Wanted: the bearing housing for the turning beam of a vacuum slab lifter. One hangs under each leg of the hanger, and the beam turns in it by 90°.

- x counts from the lifter's middle, heights from the beam's axis.
- Inside turns a plastic bush of 75.5 mm diameter, with 0.5 mm of play. Its 86 mm flange runs against the housing's inner end, at x = 190 mm.
- The bush has a grease groove, 6 mm wide, at x = 222 mm, to be filled from behind.
- On top stands the leg's level foot, 40 mm along the beam and 25 mm across, centred on x = 228 mm at height 43 mm.
- The beam presses down with 7.0 kN. Yield must be at least three times the working stress.
- Nuts on a swivelling pad pass at x = 259 mm.
- The stone lies 86 mm below the axis.
- Both housings must line up, or the beam binds.
- Water and slurry; 300 a year.

The housing is a ring hung from its top and loaded at the bottom, so it bends. I turn it from S355 tube, 90 mm outside and 76 mm inside. Taking the load as a point, the bending under it is 0.318 x 7.0 kN x 41.5 mm = 92 N m. On a wall of 7 x 65 mm that is 174 MPa, a factor of 2.0. The bush spreads the load and lowers this; whether a factor of three is met is to be tested. A 5 mm wall would see about 330 MPa, close to yield.

The length of 65 mm ends 4 mm short of the passing nuts. Less the groove, the plastic bush sees 7.0 kN / (59 x 75.5 mm) = 1.6 MPa.

A flat milled at 43 mm gives the leg a seat 26.5 mm wide and leaves 5 mm of steel over the bore. A threaded M6 hole at mid-length, on the rear, takes a grease nipple over the bush's groove. The ends are chamfered by 1 mm. Welding would pull the two bores out of line, so both are finished together on the welded hanger.

CAD program (CadQuery, mm):

```python
"""Collar. Here x = 0 is its inner end, 190 mm from the lifter's middle; z = 0 is the beam's axis, and +y is the rear."""

import cadquery as cq

COLLAR_L = 65
COLLAR_D = 90
COLLAR_BORE = 76
COLLAR_FLAT = 43
M6 = (6, 1)

collar = (
    cq.Workplane("YZ")
    .circle(COLLAR_D / 2)
    .circle(COLLAR_BORE / 2)
    .extrude(COLLAR_L)
    .edges("%CIRCLE")
    .chamfer(1)
)

# the leg's seat
seat = cq.Workplane("XY", origin=(0, -COLLAR_D / 2, COLLAR_FLAT)).box(
    COLLAR_L, COLLAR_D, COLLAR_D - COLLAR_FLAT, centered=False
)

# for the grease nipple
nipple_hole = (
    cq.Workplane("XZ", origin=(COLLAR_L / 2, 0, 0))
    .circle(M6[0] / 2)
    .extrude(-COLLAR_D)
)

result = collar.cut(seat).cut(nipple_hole)
```
